This is the lid at the still end of a vacuum interrupter, 900 a year. A copper stem, Ø40, passes through its middle and carries 1200 A at 60 Hz; outside, the stem widens to Ø60 and rests on the lid. On the inner face a soft copper ring, 120 mm inside and 130 mm outside, joins the lid to a ceramic tube of Ø140. A sheet shield is fixed to the same face, between the stem and that ring.

All these joints are made in a vacuum furnace and must stay tight for life. Outside is air at full pressure. The contact force goes through the stem and doesn't load the lid. The rim stands in a strong electric field.

Alternating current through a magnetic lid would heat it, and the joints must braze cleanly, so the plate is 304L with a nickel coat for the filler to wet.

A flat disc is enough. It is 4 mm thick: a solid clamped plate of 120 mm span under 0.1 MPa would see 0.75 × 0.1 × (60/4)² = 17 MPa. The outside is Ø140, flush with the ceramic, so nothing stands proud into the field, and both edges of the rim are rounded to 1.2 mm.

The disc is laser-cut. A laser edge is too rough for a vacuum joint, so the centre is then bored to 40.1 mm, which leaves 0.05 mm all round the stem for the filler. The flat inner face takes the copper ring and the shield without further steps.

The part in CadQuery (millimetres):

```python
"""Fixed end plate."""

import cadquery as cq

CERAMIC = (140, 124, 165)
END_PLATE_T = 4
STEM_NECK = 40


def ring(outside, bore, height):
    return cq.Workplane("XY").circle(outside / 2).circle(bore / 2).extrude(height)


bore = STEM_NECK + 0.1

result = (
    ring(CERAMIC[0], bore, END_PLATE_T)
    .edges("%CIRCLE")
    .edges(cq.selectors.RadiusNthSelector(-1))
    .fillet(1.2)
)
```
